A spraying drone's polyethylene tank has a 2.6 mm wall, too thin to hold a thread, and this part gives it a threaded port in the floor. One port takes the outlet and one a level switch, so 600 a year. Measured from the wall's outer face, the tank has a 28 mm hole, and the floor is flat and free for 29 mm round its centre. Both fittings have an M20 × 1.5 male thread reaching 12 mm above a 27 mm hexagon, and seal with a 20 × 2 mm O-ring under it. The port must stay tight for good against pesticide under half a metre of liquid, while fittings are screwed in and out.

The port has to become one piece with the tank, so it is made of the same plastic, HDPE, and spin welded on. That asks for a round part with a flat face against the wall: a 44 mm flange, which gives a wide ring of weld round the 28 mm hole. A 27.8 mm spigot, 3 mm long, centres it while it spins.

The flange is 9 mm thick. With the spigot it leaves 8.5 mm of M20 thread, which soft plastic needs.

In the outer face a 25.4 mm recess, 1.6 mm deep, holds the O-ring. The hexagon closes on the flange and squeezes the 2 mm cord by a fifth, so tightening stops on solid plastic and the seal can't be crushed. A short relief clears the start of the thread.

It is turned from rod and tapped; 600 a year don't pay for a mould.

The part in CadQuery (millimetres):

```python
"""Tank bung."""

import cadquery as cq

TANK_WALL = 2.6
BUNG_D = 44
BUNG_T = 9
BUNG_SPIGOT = 28
BUNG_THREAD = 20
BUNG_SEAL, BUNG_RELIEF = (25.4, 1.6), (20.4, 3.5)  # diameter and depth

BUNG_TOP = TANK_WALL + 0.4
BUNG_OUTSIDE = [
    (BUNG_SPIGOT / 2 - 0.5, BUNG_TOP),
    (BUNG_SPIGOT / 2 - 0.1, BUNG_TOP - 1),
    (BUNG_SPIGOT / 2 - 0.1, 0),
    (BUNG_D / 2, 0),
    (BUNG_D / 2, -BUNG_T + 1),
    (BUNG_D / 2 - 1, -BUNG_T),
]
BUNG_INSIDE = [
    (BUNG_SEAL[0] / 2, -BUNG_T),
    (BUNG_SEAL[0] / 2, BUNG_SEAL[1] - BUNG_T),
    (BUNG_RELIEF[0] / 2, BUNG_SEAL[1] - BUNG_T),
    (BUNG_RELIEF[0] / 2, BUNG_RELIEF[1] - BUNG_T),
    (BUNG_THREAD / 2, BUNG_RELIEF[1] - BUNG_T),
    (BUNG_THREAD / 2, BUNG_TOP),
]

bung = (
    cq.Workplane("XZ")
    .polyline(BUNG_OUTSIDE + BUNG_INSIDE)
    .close()
    .revolve(360, (0, 0, 0), (0, 1, 0))
)

result = bung
```
